A drone's flight controller must be kept from feeling the rotors' vibration. Please design the tray it rides on.

The controller is a flat-bottomed box, 48 × 48 × 13 mm and 46 g, held down by foam tape. Four rubber buffers carry the tray. They are 8 mm across with M3 threads on top, and lie 29 mm from the centre, one off the middle of each side of the controller. M3 × 6 button-head screws come from above.

Plugs leave all four sides of the controller, from 4 mm above its base upward. The whole stack sits in a sealed box, 104 mm between opposite walls, and the cables need the space near those walls. One per aircraft, 200 a year.

Nothing here needs height, so the tray is a flat blank: 2 mm 5052-H32, laser-cut, deburred and anodised. There is no bend to set and no tool to pay for.

The middle is a 50 mm square, 1 mm larger all round than the controller, so the tape is supported to its edges.

Four ears, 12 mm wide, carry the 3.4 mm screw holes at a radius of 29 mm. There a screw head clears the controller's side by about 2 mm and stays below the plugs. The ears cover the whole top of each buffer and end 35 mm from the centre, which leaves 17 mm to the box's wall for cables.

A 24 mm hole is cut in the middle. The tray is alike in all four directions, so it can't be fitted wrongly.

On ordinary rubber buffers the tray wouldn't keep the vibration out. The rotors turn at about 3000 rpm, which is 50 Hz, and tray and controller weigh only 13 + 46 = 59 g. Even in soft rubber (shear modulus 0.5 N/mm²) a buffer 8 mm across and 8 mm high has a sideways stiffness of 0.5 × 50 / 8 = 3.1 N/mm. On four of them the tray would resonate at √(12 600 / 0.059) / 2π = 73 Hz, and the shake at 50 Hz would be nearly doubled; up and down such buffers are stiffer still. The shake also slows as the tank empties: the aircraft then weighs 14.5 kg instead of 24.5, and the rotors turn at 3000 × √(14.5 / 24.5) = 2300 rpm, or 38 Hz. So the buffers' designer is asked for four gel ones under the tray, with the same height and threads, no stiffer than 0.2 N/mm each in any direction. The pump's buffers stay rubber, since the pump is far heavier. That puts the resonance at √(800 / 0.059) / 2π = 18.5 Hz and lets about a sixth of the shake through at 50 Hz and a third at 38 Hz. Under the 59 g the gel sags by 0.059 × 9.81 / 0.8 = 0.7 mm. The wiring's designer is asked to leave each cable 3 mm of slack between the box's wall and its plug, or the cables carry the shake past the buffers. The blank fits the gel buffers as it would the rubber ones.

The part in build123d (millimetres):

```python
"""Controller tray."""

import math
from build123d import *

M3_CLEAR = 3.4
SHEET_T = 2
BOARD_HOLE_R = 29  # to the gel buffers, at most 0.2 N/mm each
PILOT_W = 48


def sin(degrees):
    return math.sin(math.radians(degrees))


def cos(degrees):
    return math.cos(math.radians(degrees))


def turned(x, y, degrees):
    return x * cos(degrees) - y * sin(degrees), x * sin(degrees) + y * cos(degrees)


ARM_BEARINGS = (0, 90, 180, 270)
BOARD_HOLES = [turned(BOARD_HOLE_R, 0, arm) for arm in ARM_BEARINGS]

with BuildPart() as tray:
    with BuildSketch():
        RectangleRounded(PILOT_W + 2, PILOT_W + 2, 3)
        with PolarLocations(0, 2, angular_range=180):  # ears
            SlotCenterToCenter(2 * BOARD_HOLE_R, 12)
        with Locations(*BOARD_HOLES):
            Circle(M3_CLEAR / 2, mode=Mode.SUBTRACT)
        Circle(PILOT_W / 4, mode=Mode.SUBTRACT)
    extrude(amount=SHEET_T)

result = tray.part
```
